The underside of a small aircraft's removable right wing needs a smooth covering that also carries air load, about 450 Pa in a 4 g pull-up. In the wing's chord plane (x aft, y from the aircraft's centreline) the wing runs from x = -40 to 160 at y = 260, 77 to 197 at y = 480 and 166 to 217.5 at the tip, y = 600, and the inside of the covering lies 5.0 mm below the plane at the inner end and 2.9 at y = 480, near 30% of the chord. It rests on a root at y = 260.2, ribs near y = 365, 460 and 538, a strip along the nose and a spar just ahead of the hinge; a control surface fills the trailing edge out to y = 577, hinged on a line from (129.5, 262) swept 11.4°, and a servo frame of 42.5 × 29 mm shows through, 46.5 to 89 mm ahead of that line and 29 to 58 mm along it. Along the nose and round the tip it is glued to the wing's upper covering, with a 0.15 mm glue line that the chord plane halves. It stands in full sun; 150 a year.

This is a large, shallow, open shape without undercuts, so one sheet drawn over a one-sided mould makes it. I use ASA for the sunlight and finish it in black paint. The mould is cheap enough for 150 a year.

The skin is 0.8 mm thick. The widest bay between supports is about 105 mm. Even taken as a flat strip fixed at both ends, 450 Pa gives p·L²/2t², about 3.9 MPa. The servo opening interrupts that bay, next to the root. Taken as a flap fixed at the root alone, the 48 mm of skin between root and opening sees 3p·L²/t², about 4.9 MPa. ASA yields at about 40 MPa at room temperature. Black paint in full sun can heat the skin to some 80 °C, where about 15 MPa is left, still three times the stress.

After forming, a router cuts the skin free of its sheet along the nose and round the tip, trims the inner end at y = 260.2 and cuts two openings. One clears the control surface: it stops 0.8 mm ahead of the hinge line and runs out to y = 577.5. The other leaves 0.4 mm round the servo frame, with rounded corners that suit the cutter and do not start cracks.

The model, in CadQuery:

```python
"""Right lower skin."""

import math
import cadquery as cq

HALF_SPAN = 600
SEAM_Y = 260  # where the outer wings come off
SKIN = 0.8
SEAM = 0.4  # gap round a panel
BOND = 0.15
WING = [(260, -40, 160, 12.4, 4.9), (370, 18.5, 178.5, 9.8, 3.9), (480, 77, 197, 7.1, 2.8), (565, 122, 211.5, 5, 2), (580, 131, 214, 4.6, 1.8),
        (590, 140, 215.5, 3.8, 1.5), (596, 151, 216.5, 2.3, 1), (HALF_SPAN, 166, 217.5, 0.3, 0.2)]
REFLEX_FROM = 0.3  # share of the chord; the reflex gives a nose-up moment of 0.02, so that the wing trims with its elevons near neutral
CHORD_POINTS = 28


def curve(rows, t):
    """The row at t, on smooth curves through the rows that never overshoot them."""
    t = min(max(t, rows[0][0]), rows[-1][0])
    k = min(sum(r[0] <= t for r in rows), len(rows) - 1) - 1
    h = rows[k + 1][0] - rows[k][0]
    s, out = (t - rows[k][0]) / h, []
    for i in range(1, len(rows[0])):
        a, b, c = ((rows[j + 1][i] - rows[j][i]) / (rows[j + 1][0] - rows[j][0]) for j in (max(k - 1, 0), k, min(k + 1, len(rows) - 2)))
        p, q = (2 * u * v / (u + v) if u * v > 0 else 0 for u, v in ((a, b), (b, c)))
        out.append((1 + 2 * s) * (1 - s) ** 2 * rows[k][i] + s * (1 - s) ** 2 * h * p + s * s * (3 - 2 * s) * rows[k + 1][i] + s * s * (s - 1) * h * q)
    return out


def aerofoil(u, height, depth):
    """How far the lower skin lies from the chord at share u of it: round nose, crest at 29%. Aft of that the camber line turns up into the trailing edge."""
    reflex = height * (max(u - REFLEX_FROM, 0) / (1 - REFLEX_FROM)) ** 2
    return math.sqrt(u) * (1 - u) ** 1.25 / 0.351 * (depth + reflex)


def wing_point(u, y):
    """The inside of the outer wing's lower skin, at share u of the chord, in its chord plane."""
    lead, trail, *heights = curve(WING, y)
    return cq.Vector(lead + u * (trail - lead), y, -(BOND / 2 + aerofoil(u, *heights)))


def skin_point(u, y, out=0.0):
    """The point that lies so far outside the inside of the skin, in the same section."""
    p = wing_point(u, y)
    if not out:
        return p
    at = min(max(y, SEAM_Y + 0.5), HALF_SPAN - 0.5)
    along = (wing_point(min(u + 1e-6, 1), at) - wing_point(max(u - 1e-6, 0), at)).normalized()
    normal = along.cross(wing_point(u, at + 0.4) - wing_point(u, at - 0.4)).normalized() * -1
    return p + cq.Vector(normal.x, 0, normal.z) * (out / (normal.x ** 2 + normal.z ** 2))


def chord_line(y, out=0.0):
    shares = [s * s * (2.7 - 1.7 * s) for s in (k / CHORD_POINTS for k in range(CHORD_POINTS))] + [1]
    return cq.Edge.makeSpline([skin_point(u, y, out) for u in shares], parameters=list(range(CHORD_POINTS + 1)))


def stations():
    """Sections at even steps along the leading edge."""
    step = 9
    fine = [WING[0][0] + k / 4 for k in range(4 * (WING[-1][0] - WING[0][0]) + 1)]
    run = [0]
    for a, b in zip(fine, fine[1:]):
        run.append(run[-1] + math.hypot(b - a, 0.7 * (curve(WING, b)[0] - curve(WING, a)[0])))
    count = round(run[-1] / step)
    return [fine[sum(r <= run[-1] * k / count for r in run) - 1] for k in range(count)] + [fine[-1]]


def layer(inner=0.0, outer=SKIN):
    """A layer of the skin, lofted through its sections."""
    sections = []
    for y in stations():
        a, b = chord_line(y, inner), chord_line(y, outer)
        sections.append(cq.Wire.assembleEdges([
            a,
            cq.Edge.makeLine(a.endPoint(), b.endPoint()),
            b,
            cq.Edge.makeLine(b.startPoint(), a.startPoint()),
        ]))
    return cq.Workplane(obj=cq.Solid.makeLoft(sections))


WING_START = SEAM_Y + 0.2
ELEVON_END, ELEVON_GAP = 577.5, 0.8
HINGE_AT, HINGE_SWEEP = (129.5, 262), 11.4  # in the chord plane: y along the elevon's hinge, x aft
SERVO_BAY = (-89, -46.5, 29, 58)  # x and y in the hinge's frame
CUT_HEIGHT = 40


def elevon_opening():
    def ahead(y):
        return HINGE_AT[0] + (y - HINGE_AT[1]) * math.tan(math.radians(HINGE_SWEEP)) - ELEVON_GAP / math.cos(math.radians(HINGE_SWEEP))

    return (
        cq.Workplane("XY")
        .workplane(offset=-CUT_HEIGHT / 2)
        .polyline([
            (ahead(SEAM_Y - 6), SEAM_Y - 6),
            (ahead(SEAM_Y - 6) + 40, SEAM_Y - 6),
            (ahead(ELEVON_END) + 30, ELEVON_END),
            (ahead(ELEVON_END), ELEVON_END),
        ])
        .close()
        .extrude(CUT_HEIGHT)
        .edges(cq.selectors.NearestToPointSelector((ahead(ELEVON_END), ELEVON_END, 0)))
        .fillet(1.3)
    )


def servo_bay_opening(play):
    x0, x1, y0, y1 = SERVO_BAY
    return (
        cq.Workplane("XY")
        .box(x1 - x0 + 2 * play, y1 - y0 + 2 * play, CUT_HEIGHT)
        .edges("|Z")
        .fillet(2 + play)
        .translate(((x0 + x1) / 2, (y0 + y1) / 2, 0))
        .rotate((0, 0, 0), (0, 0, 1), -HINGE_SWEEP)
        .translate((*HINGE_AT, 0))
    )


inboard = (
    cq.Workplane("XY")
    .box(400, WING_START - (SEAM_Y - 10), CUT_HEIGHT, centered=(False, False, True))
    .translate((-100, SEAM_Y - 10, 0))
)

result = layer().cut(inboard).cut(elevon_opening()).cut(servo_bay_opening(SEAM))
```
